This is the front ring of a toy that shoots foam balls. It clamps a silicone ring against a seat, and is the first thing a child's thumb meets when loading. Datum: the seat's front face, rearward positive.

- Seat (ABS): 46.3 mm across at 0, rising to a 47.3 mm barb at 5.9 mm and back to 46.3 mm at 6.4 mm. The channel for the ring is 4.4 mm deep.
- Silicone ring: rim of 38 to 42 mm diameter, 5.2 mm wide when free, to be held at 4.4 mm. Its 3 mm web is centred at 2.2 mm, and its lip folds forward as a 28 mm ball leaves.
- A trim's tab lies up to 23 mm from the axis, from 6.5 mm back; cover it, but end before 8.05 mm.
- Load: 100 N from the squeezed rim and 125 N from air, both forward.
- Fitted last, with a lever press, from the front only.
- 200,000 a year.

Only the front is open at this stage, so the collar snaps on. It is one ABS moulding, about 53.4 mm across at the front and 50 mm at the rear.

Its inner floor stops on the seat, which fixes the ring's squeeze at 0.8 mm whatever the press does. The skirt's 46.6 mm bore catches 0.35 mm a side behind the barb. Going on, it stretches 0.35/23.3 = 1.5 percent. The snap is estimated to hold 470 N against the 225 N load, still to be tested.

The groove's rear flank is at 45°, so the moulding strips off its core, at 0.45/23.3 = 1.9 percent, and the tool needs no moving core. It does need a moving plate round the skirt: the outside narrows rearward, so that steel lies on the core's side and would keep the skirt from spreading. The plate must draw back 3 mm before the collar is pushed off; the taper of 1.9 mm in 10.5 mm then leaves 0.54 mm a side for the 0.45 mm.

A flared mouth leads the thumb and ball in to a 35 mm opening, which leaves the lip room to fold. A small bead behind it hooks the ring's rim. The skirt ends 7.9 mm back, over the trim's tab.

The model, in OpenSCAD:

```openscad
// Muzzle collar. x runs rearward along the axis, and the seat's front face is at x = 1.6.

$fn = 96;

WALL = 2;
PLAY = 0.15;
SQUEEZE = 0.4;
COLLAR_X = -1;
COLLAR_END = 9.5;
COLLAR_R = 26.9;
COLLAR_END_R = 25;
COLLAR_EDGE = 1;
COLLAR_BORE = 23.3;
MOUTH_R = 17.5;
BARB = 0.35;  // the collar snaps over this rim of the seat
BARB_X = 7.5;
RING_X = 3.8;
RING_W = 4.4;
RING_ROOT = 19;
RING_WEB = 3;
RING_FRONT = RING_X - RING_W / 2;

function unit(v) = v / norm(v);
function point(corner) = [corner[0], corner[1]];

// The arc of the given radius that rounds corner p between its neighbours a and b.
function fillet(a, p, b, radius) =
    let (
        u = unit(a - p),
        v = unit(b - p),
        half = acos(u * v) / 2,
        centre = p + unit(u + v) * radius / sin(half),
        from = p + u * radius / tan(half) - centre,
        start = atan2(from[1], from[0]),
        sweep = sign(cross(-u, v)) * (180 - 2 * half),
        steps = ceil($fn * abs(sweep) / 360)
    )
    [for (i = [0 : steps])
        centre + radius * [cos(start + sweep * i / steps), sin(start + sweep * i / steps)]];

// Corners are [x, y] or, when rounded, [x, y, radius].
function profile(corners) =
    let (n = len(corners))
    [for (i = [0 : n - 1])
        each len(corners[i]) == 3
            ? fillet(point(corners[(i + n - 1) % n]), point(corners[i]),
                     point(corners[(i + 1) % n]), corners[i][2])
            : [corners[i]]];

// A section of corners [x, radius], revolved about the x axis.
module turned(corners) {
    rotate([0, 90, 0])
        rotate_extrude()
            polygon([for (p = profile(corners)) [p[1], p[0]]]);
}

bead = RING_X - RING_WEB / 2 - PLAY;
groove = COLLAR_BORE + BARB + 0.1;

// a bead hooks the ring's rim, the floor stops on the seat, and the skirt snaps behind its barb and keeps the squeeze
turned([
    [COLLAR_X, COLLAR_BORE],
    [COLLAR_X, COLLAR_R, COLLAR_EDGE],
    [COLLAR_END, COLLAR_END_R, COLLAR_EDGE],
    [COLLAR_END, COLLAR_BORE + 0.1],
    [BARB_X + 0.05 + BARB, COLLAR_BORE],
    [BARB_X - 0.05, groove],
    [RING_FRONT, groove - 0.06],
    [RING_FRONT, RING_ROOT - SQUEEZE],
    [bead, RING_ROOT - SQUEEZE],
    [bead, MOUTH_R, 0.5],
    [bead - WALL, MOUTH_R, 0.8],
]);
```
